Barrel for an upright, double-acting air cylinder that works a valve outdoors. Heights are from its lower end.

- Piston: for a 160 mm bore, with a rubber O-ring and a plastic guide band. Its underside moves between 72 and 162 mm.
- The rod's top reaches 220.5 mm, and up to 3 mm more when the end stop is reset.
- End castings: each has a 159.9 mm spigot with an O-ring that enters 10 mm, and is held by four M12 × 35 screws on a 141 mm square, through 14 or 15 mm of flange.
- Air: 5 bar, at most 8.5 bar. The air may be damp.
- The whole unit has a mass limit, so this part should be light.
- 400 a year.

One constant section serves the whole length, so the barrel is an aluminium 6063-T6 extrusion: sawn, bored, tapped, honed and anodised. Anodising gives the seals a hard face and keeps damp air from corroding it.

The section is a 188 mm round merged with a 176 mm square. The square's corners form four lobes that hold the screw threads outside the pressure space, so no tie rods are needed. The thinnest metal beside the bore is 13.7 mm, at the threads, where hoop stress at 8.5 bar is 0.85 × 80 / 13.7 = 5 MPa. End thrust is 17.1 kN, or 4.3 kN a screw. Threads are 25 mm deep for the 21 mm that enter.

Length follows from the rod: 220.5 + 3 + 10 for the upper spigot is 233.5 mm, so it is 236 mm. Both mouths open by 0.8 mm over 2 mm to lead the O-rings in.

The part in CadQuery (millimetres):

```python
"""Cylinder."""

import cadquery as cq

PITCH = {5: 0.8, 6: 1, 8: 1.25, 10: 1.5, 12: 1.75, 16: 2}
CYL_D, CYL_SIDE, CYL_CORNER, CYL_L, CYL_SCREWS = 188, 176, 17, 236, 141
CYL_BORE, CYL_TAP = 160, 25
CYL_LEAD = (0.8, 2)


def turned(profile):
    """A solid about z from (radius, z) points."""
    return cq.Workplane("XZ").polyline(profile).close().revolve(360, (0, 0, 0), (0, 1, 0))


def tap_drill(d):
    return round((d - PITCH[d]) * 10 - 0.01) / 10


def tapped(d, depth):
    """A tapped hole from z = 0 down, drilled two pitches deeper."""
    core, floor = tap_drill(d) / 2, -depth - 2 * PITCH[d]
    return turned([(0, 0), (d / 2, 0), (d / 2, -depth), (core, -depth), (core, floor), (0, floor - 0.6 * core)])


def lobes(length):
    """The body of the cylinder: a round with four corner lobes."""
    square = cq.Workplane("XY").rect(CYL_SIDE, CYL_SIDE).extrude(length).edges("|Z").fillet(CYL_CORNER)
    return square.union(cq.Workplane("XY").circle(CYL_D / 2).extrude(length))


mouth = [(0, 0), (CYL_BORE / 2 + CYL_LEAD[0], 0), (CYL_BORE / 2, CYL_LEAD[1])]
cylinder = lobes(CYL_L).cut(turned(mouth + [(r, CYL_L - z) for r, z in mouth[::-1]]))

screw_hole = tapped(12, CYL_TAP).val()
for end in (cq.Workplane("YX"), cq.Workplane("XY", origin=(0, 0, CYL_L))):
    holes = end.rarray(CYL_SCREWS, CYL_SCREWS, 2, 2).eachpoint(
        lambda loc: screw_hole.moved(loc), useLocalCoordinates=True
    )
    cylinder = cylinder.cut(holes)

result = cylinder
```
